- Purpose: close the lower front of a quadcopter's camera cage, so that grass, branches and knocks meet this part before the lens.
- Yearly number: 150.
- Axes: y aft, z up.
- The cage's side plates are 22 mm apart. Their front edge runs from (−140.3, 26.5) to (−142.5, 36.5), and they are screwed together after this part is in.
- A round 3.5 mm post joins them at (−137, 30).
- Each plate has a blind hole at (−139.3, 33.3), 2.5 mm in diameter and 1.2 mm deep.
- Camera: 14 mm lens barrel, axis at z = 38 when level, front end at y = −132.8.
- Knock: 50 N from ahead, at mid-width.

A block on the post would be enough if it couldn't spin. Two 2.1 mm pegs, one at each end, enter the plates' blind holes 4 mm from the post and stop it.

I sinter it in PA12, pegs included. The material is stiff, so the bumper passes a knock on to the post and plates rather than soaking it up. Between plates 22 mm apart, 50 N at the middle gives 50 × 22 / 4 = 275 N mm, and the bored section sees under 10 MPa.

The front face lies about 0.1 mm behind the plates' edges. The back ends at y = −133, just ahead of a level lens, and the top slopes up and forward from there to z = 36, so that the lens can tilt past. It still shows at the bottom of a level picture; tilting the camera up clears it.

The bore has 0.4 mm of play, taken up by ribs that crush onto the post.

The part in FreeCAD (millimetres):

```python
"""Nose bumper."""

import FreeCAD as App
import Part
from FreeCAD import Vector

M2_POST_D = 3.5
FIT = 0.1  # the bumper is this much longer than the gap, so that the plates squeeze it
PLAY = 0.4  # across a printed seat or sleeve
CRUSH, CRUSH_R, CRUSH_L = 0.15, 0.6, 3  # ribs by which a printed sleeve grips its standoff: interference, radius, length
LEAD_IN = 0.3
CAGE_GAP = 22
CAGE_X = CAGE_GAP / 2
INSERT_X = CAGE_X + FIT / 2
CAGE_POSTS = [(-137, 30), (-125, 58)]
BUMPER = [(-140.2, 26.7, 2.4), (-133.5, 26.7, 2), (-133, 32, 2), (-139, 36, 1), (-142.3, 36, 1)]
BUMPER_KEY, KEY_SEAT_D, KEY_SEAT = (-139.3, 33.3), 2.5, 1.2  # pegs that stop the bumper turning
SIDES = (1, -1)
X_AXIS = Vector(1, 0, 0)


def prism(corners, half):
    """A prism along x, half each way, through corners (y, z, radius)."""
    points = [Vector(-half, y, z) for y, z, _ in corners]
    solid = Part.Face(Part.makePolygon(points + points[:1])).extrude(Vector(2 * half, 0, 0))
    for y, z, radius in corners:
        middle = Vector(0, y, z)
        edges = [e for e in solid.Edges if e.CenterOfMass.distanceToPoint(middle) < 1e-4]
        solid = solid.makeFillet(radius, edges)
    return solid


def symmetric(corners):
    return corners + [(-x, y) for x, y in reversed(corners)]


def turned(corners):
    """A solid of revolution about x, from corners (x, radius)."""
    points = [Vector(x, y, 0) for x, y in corners]
    return Part.Face(Part.makePolygon(points + points[:1])).revolve(Vector(0, 0, 0), X_AXIS, 360)


def sleeve_bore(diameter, length, post_d):
    """A bore along x with a lead-in at both ends. Three tapered crush ribs stand inside each end."""
    r, end = diameter / 2, length / 2
    bore = turned(symmetric([(end, 0), (end, r + LEAD_IN), (end - LEAD_IN, r)]))
    rib = turned(symmetric([(CRUSH_L / 2, 0), (CRUSH_L / 2, CRUSH_R / 3), (CRUSH_L / 2 - CRUSH_R, CRUSH_R)]))
    ribs = []
    for side in SIDES:
        spot = Vector(side * (end - LEAD_IN - CRUSH_L / 2), post_d / 2 - CRUSH + CRUSH_R, 0)
        for angle in (30, 150, 270):
            ribs.append(rib.translated(spot).rotated(Vector(0, 0, 0), X_AXIS, angle))
    return bore.cut(ribs)


def gripping_bore(place, post_d, half):
    """For a standoff across the frame at (y, z)."""
    return sleeve_bore(post_d + PLAY, 2 * half, post_d).translated(Vector(0, *place))


bumper = prism(BUMPER, INSERT_X)
key_x = CAGE_X + KEY_SEAT - PLAY / 2
key = Part.makeCylinder((KEY_SEAT_D - PLAY) / 2, 2 * key_x, Vector(-key_x, *BUMPER_KEY), X_AXIS)
bumper = bumper.fuse(key).removeSplitter()
bumper = bumper.cut(gripping_bore(CAGE_POSTS[0], M2_POST_D, INSERT_X))

result = bumper
Part.show(result)
```
